- Part of the short pull chain between a hand ring and the lock lever of a lifting clamp. There are two in each clamp, alike, one through the other; 6,000 a year.
- Lever end: the link passes through an 8 mm hole in a 3 mm strip and round the strip's edge. The hole's centre is 8.5 mm from that edge.
- Ring end: the ring is of 6 mm round wire, already closed.
- The chain must fold and swing every way without jamming.
- Load: a hand's pull, usually under 60 N, 250 N at worst. It never carries the crane's load.
- Outdoors; cheap to make and to fit.

The lever and the ring are both closed shapes, so the link has to be closed in place. For a hand's pull it needs no weld there. I bend it from 5 mm S235 wire, plate it with zinc while open, and squeeze it shut cold at assembly.

The butt lies in the middle of one straight side. At worst it carries nothing, and the other side takes all 250 N at an offset of 6 mm: 1,500 / 12.3 + 250 / 19.6 = 135 MPa, under the 235 MPa of yield.

The sizes are those of DIN 766 chain, 5 × 18.5: 17 mm wide outside and 18.5 mm long inside. The opening is 7 mm wide. That clears the ring's 6 mm wire, the next link's 5 mm, and the 4.5 mm of strip between the hole and its edge. The 5 mm wire also passes the 8 mm hole with room to swing.

The part in FreeCAD (millimetres):

```python
"""Chain link. About the centre of one end; the butt lies in the middle of one side."""

import FreeCAD as App
import Part
from FreeCAD import Vector

CHAIN_WIRE = 5
CHAIN_PITCH = 18.5
CHAIN_W = 17
CHAIN_R, CHAIN_STRAIGHT = (CHAIN_W - CHAIN_WIRE) / 2, CHAIN_PITCH + 2 * CHAIN_WIRE - CHAIN_W

X = Vector(1, 0, 0)
Z = Vector(0, 0, 1)


def bend(x, y):
    """Half a ring about (x, 0), counterclockwise from (x, y)."""
    circle = Part.makeCircle(CHAIN_WIRE / 2, Vector(x, y, 0), X)
    return Part.Face(Part.Wire(circle)).revolve(Vector(x, 0, 0), Z, 180)


def side(y):
    """Straight wire between the two bends."""
    return Part.makeCylinder(CHAIN_WIRE / 2, CHAIN_STRAIGHT, Vector(0, y, 0), X)


link = bend(0, CHAIN_R).multiFuse(
    [side(-CHAIN_R), bend(CHAIN_STRAIGHT, -CHAIN_R), side(CHAIN_R)]
)

result = link
Part.show(result)
```
